A clamp's lever consists of two cheeks, and this is the left one. From its fixed pivot, the link's pivot lies 1.8 mm to the rear and 73.5 mm up, and the cylinder's pin 51.7 mm to the rear and 50.6 mm up. At the first two, 7 mm rivets with 12 mm heads clamp the cheek against bushes; at the third, a sleeve of 10.9 mm diameter passes through it. Its inner faces at all three lie in one plane. Two other rivet heads, domed and 12 mm across, stand out through that plane by 2.1 mm at the crown and 0.2 mm at the rim, 41.5 mm above the fixed pivot and 1.8 and 33.3 mm behind it when closed. The lever swings 44 degrees over them. The link pushes this cheek upward with 4.2 kN, and the cylinder adds up to 630 N. Build rate: 6,000 a year.

Three points in one plane suggest a flat V, but a flat plate would hit the two rivet heads. I press the middle outward by 3 mm, which clears their crowns by 0.9 mm, and leave the three ends in the plane. The closest place is the rear arm's joggle: when closed, its slope passes the dome of the rear head by 0.75 mm. Each end lies flat for at least 8.5 mm from its pivot, enough for a 12 mm rivet head.

The arms are 17 mm wide and 4 mm thick. Beside the top rivet hole the pull gives 4,210 / 40 = 105 MPa. The 3 mm offset adds bending in the arm of up to 4,210 × 3 / 45.3 = 279 MPa. That is too near the yield of soft steel, so I use C45 and harden it to 40 HRC after forming.

A progressive die blanks and joggles it, with 6 mm inside radii that this strip can take. The two 7 mm holes and the 11 mm one are finished after forming, so the joggles don't shift them.

CAD program (FreeCAD, mm):

```python
"""Left lever: its fixed pivot is the origin, x runs to the rear, y up and z outward from the inner faces at the pivots.

The pivots of the closed clamp, from which its arms are worked out, are given as (behind the mounting face, above the cylinder's trunnions).
"""

import math
import FreeCAD as App
import Part
from FreeCAD import Vector

TRUNNION = Vector(92, 0, 0)
LINK_PIVOT = Vector(26.5, 79.5, 0)
OVER_CENTRE = 1.8  # at the lever pivot: 0.8 at the link pivot, of which play and stretch under the holding force take half
LEVER_PIVOT = Vector(LINK_PIVOT.x - OVER_CENTRE, 38, 0)
LINK_LENGTH = 32
TOP_PIVOT = LINK_PIVOT + Vector(0, LINK_LENGTH, 0)
LEAN = math.radians(10)  # of the cylinder, top forward
ROD_OUT = 90  # trunnions to rod pin
ROD_PIN = TRUNNION + Vector(-math.sin(LEAN), math.cos(LEAN), 0) * ROD_OUT
SHEET, BEND = 4, 6  # C45 strip bends at 1.5 x its thickness
LEVER_ANGLE = math.radians(23)
RIVET_D = 7
LEVER_RADIUS, LEVER_CROTCH, LEVER_RISE = 8.5, 6, 3
LEVER_FOOT, LEVER_EAR = 14.5, 8.5  # flat lengths from the pivots to the joggles
ROD_EYE = 11
BREAK = 0.3  # lead-in of holes, bushes and pins
UPPER_ARM, REAR_ARM = TOP_PIVOT - LEVER_PIVOT, ROD_PIN - LEVER_PIVOT


def unit(way):
    return Vector(way).normalize()


def left_of(way):
    return Vector(-way.y, way.x, 0).normalize()


LEVER_MIDDLE = unit(unit(UPPER_ARM) + unit(REAR_ARM))
LEVER_JOGGLES = [(LEVER_MIDDLE * LEVER_FOOT, LEVER_MIDDLE),
                 *[(arm - unit(arm) * LEVER_EAR, unit(arm) * -1) for arm in (UPPER_ARM, REAR_ARM)]]


def joggle_slope(rise, sheet, radius, angle):
    """The straight length between the two bends of a joggle."""
    return (rise - (2 * radius + sheet) * (1 - math.cos(angle))) / math.sin(angle)


# A joggle starts at its own origin and steps up along x; these are the axes of its two bends.
OUTER = BEND + SHEET
JOGGLE_RUN = ((BEND + OUTER) * math.sin(LEVER_ANGLE)
              + joggle_slope(LEVER_RISE, SHEET, BEND, LEVER_ANGLE) * math.cos(LEVER_ANGLE))
FIRST_BEND = Vector(0, 0, OUTER)
SECOND_BEND = Vector(JOGGLE_RUN, 0, LEVER_RISE - BEND)


def bend_point(centre, radius, angle):
    """A point below the axis of a bend, or above it if the radius is negative."""
    return centre + Vector(math.sin(angle), 0, -math.cos(angle)) * radius


def joggle(width):
    """The stepped piece of sheet between two flats, square to its sides."""
    def arc(centre, radius):
        return Part.Arc(*[bend_point(centre, radius, LEVER_ANGLE * part) for part in (0, 0.5, 1)]).toShape()

    def line(start, end):
        return Part.LineSegment(bend_point(*start), bend_point(*end)).toShape()

    profile = Part.Wire([
        arc(FIRST_BEND, OUTER),
        line((FIRST_BEND, OUTER, LEVER_ANGLE), (SECOND_BEND, -BEND, LEVER_ANGLE)),
        arc(SECOND_BEND, -BEND),
        line((SECOND_BEND, -BEND, 0), (SECOND_BEND, -OUTER, 0)),
        arc(SECOND_BEND, -OUTER),
        line((SECOND_BEND, -OUTER, LEVER_ANGLE), (FIRST_BEND, BEND, LEVER_ANGLE)),
        arc(FIRST_BEND, BEND),
        line((FIRST_BEND, BEND, 0), (FIRST_BEND, OUTER, 0)),
    ])
    profile.translate(Vector(0, -width / 2, 0))
    return Part.Face(profile).extrude(Vector(0, width, 0))


def foot_joggle():
    """The joggle of the foot widens with the arms; its side walls stand square to the bent sheet."""
    half_angle = LEVER_MIDDLE.getAngle(REAR_ARM)
    steps = 8

    def wall_points(centre, radius, underside, side):
        points = []
        for i in range(steps + 1):
            angle = LEVER_ANGLE * i / steps
            point = bend_point(centre, radius, angle)
            along = LEVER_FOOT + bend_point(centre, underside, angle).x
            point.y = side * (along * math.tan(half_angle) + LEVER_RADIUS / math.cos(half_angle))
            points.append(point)
        return points

    def curve(points):
        spline = Part.BSplineCurve()
        spline.interpolate(Points=points, Parameters=[i / steps for i in range(steps + 1)])
        return spline.toShape()

    waste = []
    for side in (1, -1):
        # the walls reach 1 mm past both faces of the sheet
        first_low = wall_points(FIRST_BEND, OUTER + 1, OUTER, side)
        first_high = wall_points(FIRST_BEND, BEND - 1, OUTER, side)
        second_low = wall_points(SECOND_BEND, -(BEND - 1), -BEND, side)
        second_high = wall_points(SECOND_BEND, -(OUTER + 1), -BEND, side)
        slope = [first_low[-1], second_low[-1], second_high[-1], first_high[-1], first_low[-1]]
        walls = [Part.makeRuledSurface(curve(first_low), curve(first_high)),
                 Part.Face(Part.makePolygon(slope)),
                 Part.makeRuledSurface(curve(second_low), curve(second_high))]
        waste += [wall.extrude(Vector(0, side * 30, 0)) for wall in walls]
    step = joggle(6 * LEVER_RADIUS)
    for piece in waste:
        step = step.cut(piece)
    return step


def pin_hole(d, depth, at):
    """A hole with a lead-in, as a cutter that enters at the top of the sheet."""
    bore = Part.makeCylinder(d / 2, depth, at)
    lead_in = Part.makeCone(d / 2, d / 2 + BREAK, BREAK, at + Vector(0, 0, depth - BREAK))
    return bore.fuse(lead_in)


def lever_outline():
    up, rear = left_of(UPPER_ARM) * LEVER_RADIUS, left_of(REAR_ARM) * LEVER_RADIUS
    crotch = LEVER_MIDDLE * ((LEVER_RADIUS + LEVER_CROTCH) / LEVER_MIDDLE.dot(left_of(REAR_ARM)))
    crotch_rear = crotch - left_of(REAR_ARM) * LEVER_CROTCH
    crotch_up = crotch + left_of(UPPER_ARM) * LEVER_CROTCH
    edges = [
        Part.Arc(up, LEVER_MIDDLE * -LEVER_RADIUS, rear * -1),
        Part.LineSegment(rear * -1, REAR_ARM - rear),
        Part.Arc(REAR_ARM - rear, REAR_ARM + unit(REAR_ARM) * LEVER_RADIUS, REAR_ARM + rear),
        Part.LineSegment(REAR_ARM + rear, crotch_rear),
        Part.Arc(crotch_rear, crotch - LEVER_MIDDLE * LEVER_CROTCH, crotch_up),
        Part.LineSegment(crotch_up, UPPER_ARM - up),
        Part.Arc(UPPER_ARM - up, UPPER_ARM + unit(UPPER_ARM) * LEVER_RADIUS, UPPER_ARM + up),
        Part.LineSegment(UPPER_ARM + up, up),
    ]
    return Part.Face(Part.Wire([edge.toShape() for edge in edges]))


plate = lever_outline().extrude(Vector(0, 0, SHEET))
middle = plate.translated(Vector(0, 0, LEVER_RISE))
steps = [foot_joggle(), joggle(2 * LEVER_RADIUS), joggle(2 * LEVER_RADIUS)]
reach, width = 30, 6 * LEVER_RADIUS
pieces = []
for (start, way), step in zip(LEVER_JOGGLES, steps):
    turn = App.Rotation(Vector(0, 0, 1), math.degrees(math.atan2(way.y, way.x)))
    frame = App.Placement(start, turn).toMatrix()
    corner = Vector(-reach, -width / 2, -1)
    flat = Part.makeBox(reach, width, 20, corner).transformed(frame)
    stepped = Part.makeBox(reach + JOGGLE_RUN, width, 20, corner).transformed(frame)
    pieces += [plate.common(flat), step.transformed(frame)]
    middle = middle.cut(stepped)

lever = middle.multiFuse(pieces).removeSplitter()
for at, size in [(Vector(), RIVET_D), (UPPER_ARM, RIVET_D), (REAR_ARM, ROD_EYE)]:
    lever = lever.cut(pin_hole(size, SHEET, at))

result = lever
Part.show(result)
```
